A side cabinet has a bay of drawers between two upright boards. This rail ties the boards together at the front, between two rows of drawers, and stops the drawer below it from being pulled out.

- The boards' faces are 293 mm apart. Each has two 8 mm dowel holes, 16 mm deep, 12 and 43 mm behind the case front, for 35 mm dowels that go in 15 mm.
- At mid-span a third upright passes behind one of the rails. Its notch is 21.2 mm high and ends 58.5 mm behind the case front.
- With the drawer shut, its stop's front face is 225 mm behind the case front. The stop reaches 7 mm above the rail's underside. The drawer must open at least 150 mm.
- A tug puts 200 N on the rail's rear edge.
- The front edge shows, flush with the case.
- 800 a year, for heated homes.

The rail shows at the front, so it is solid acacia, sawn to 293 × 55 × 21 mm with the grain along its length. That way it hardly changes length between the uprights.

The 21 mm thickness fills the 21.2 mm notch with 0.2 mm left for glue. The 55 mm depth stays 3.5 mm short of the notch's end, clear of a cutter's corner radius, and gives the drawer 225 − 55 = 170 mm of travel.

As a beam lying flat, the rail takes the tug easily: 200 × 293/4 = 14,650 Nmm over 21 × 55²/6 = 10,590 mm³ is 1.4 MPa.

Each end has two 8 mm holes at mid-thickness, drilled in a jig. Two dowels 31 mm apart keep the rail from twisting. The holes are 21 mm deep, and the dowels fill 20 mm, which leaves room for glue at the bottom.

The part in OpenSCAD (millimetres):

```openscad
// Plain rail.

$fn = 96;

T = 21;
LARGE = [293, 149];
RAIL_D = 55;
DOWEL_D = 8;
END_HOLE = 21;
RAIL_DOWELS = [12, 43];
eps = 0.01;

module end_holes(length, ys) {
    for (side = [0, 1], y = ys)
        mirror([side, 0, 0])
            translate([-length / 2 - eps, y, 0])
                rotate([0, 90, 0])
                    cylinder(d = DOWEL_D, h = END_HOLE + eps);
}

module rail() {
    difference() {
        translate([-LARGE[0] / 2, 0, -T / 2])
            cube([LARGE[0], RAIL_D, T]);
        end_holes(LARGE[0], RAIL_DOWELS);
    }
}

rail();
```
